Design the pin of an over-centre spring crank. It carries the spring's eye in the middle, and its two ends push or are pushed by slotted sectors.

From the middle plane outwards:
- spring eye, with a bush of 20 mm bore, 25 long
- two crank webs, 6 mm thick with 18 mm bores, inner faces at 15 on each side
- fixed cheeks from 21.5 to 26.5, with curved slots 16 mm wide
- left, the switch shaft's sector from 27 to 37; right, the input's sector from 32 to 38. Both slots are 14.3 wide.

The webs have to stay square and fast on the pin, at exactly that spacing. The spring pulls with up to 1,910 N. When the crank strikes the left sector, we estimate 220 N·m at a throw of 32 mm, or 6.9 kN on that end. It does so in 2,000 operations, greased. One per switch, 300 a year.

Everything is put on from the ends, so the pin steps down outwards: 19.95 mm in the middle for the eye's bush, 18.06 for the webs, 14 for the sectors. The middle is 30 mm long, and its shoulders set the distance between the webs. Their seats are straight-knurled and pressed in, so the webs can't turn on the pin.

The 14 mm ends pass the cheeks' slots with 1 mm on each side and reach through the full thickness of both sectors. That makes the pin 75 mm long, 37 to the left and 38 to the right.

The left end decides the steel. The blow acts at the middle of the sector, 11 mm outside the web's face: 6,900 × 11 / (π × 14³ / 32) = 280 MPa, right at a step in diameter. S355 would have only about a quarter in hand there, so I take 42CrMo4. The shape is all turned, with each end held in a collet in turn, then zinc-plated with the fits masked.

CAD program (build123d, mm):

```python
"""Crank pin. The webs are pressed onto its knurled seats, up to the shoulders; its ends reach into both sectors."""

from build123d import *

STANDING = (Align.CENTER, Align.CENTER, Align.MIN)
RUNNING, PRESS = 0.1, 0.06  # play and interference, on the diameter
EDGE = 0.5
CHEEK_X, CHEEK_T, CHEEK_GAP, SIDE_PLAY = 232, 5, 43, 0.5
UNIT_X = CHEEK_X + CHEEK_T + CHEEK_GAP / 2
UNIT_END = CHEEK_X + 2 * CHEEK_T + CHEEK_GAP
PLATE_T = 6
THROW_PIN_D = 14
THROW_KNURL_D = 18
THROW_SEAT_D = 20
THROW_SEAT_L = CHEEK_GAP - 2 * (PLATE_T + SIDE_PLAY)
SHAFT_SECTOR_T = 10
SHAFT_SECTOR_X = CHEEK_X - SIDE_PLAY - SHAFT_SECTOR_T
SLEEVE_LAND = 5
SLEEVE_X = UNIT_END + SIDE_PLAY
INPUT_SECTOR_X = SLEEVE_X + SLEEVE_LAND

with BuildPart() as pin:
    Cylinder((THROW_KNURL_D + PRESS) / 2, THROW_SEAT_L + 2 * PLATE_T)
    chamfer(pin.edges().filter_by(GeomType.CIRCLE), EDGE)
    Cylinder((THROW_SEAT_D - RUNNING / 2) / 2, THROW_SEAT_L)
    with Locations((0, 0, SHAFT_SECTOR_X - UNIT_X)):
        Cylinder(THROW_PIN_D / 2, INPUT_SECTOR_X + PLATE_T - SHAFT_SECTOR_X, align=STANDING)
    ends = pin.edges().filter_by(GeomType.CIRCLE).sort_by(Axis.Z)
    chamfer([ends[0], ends[-1]], EDGE)

result = pin.part
```
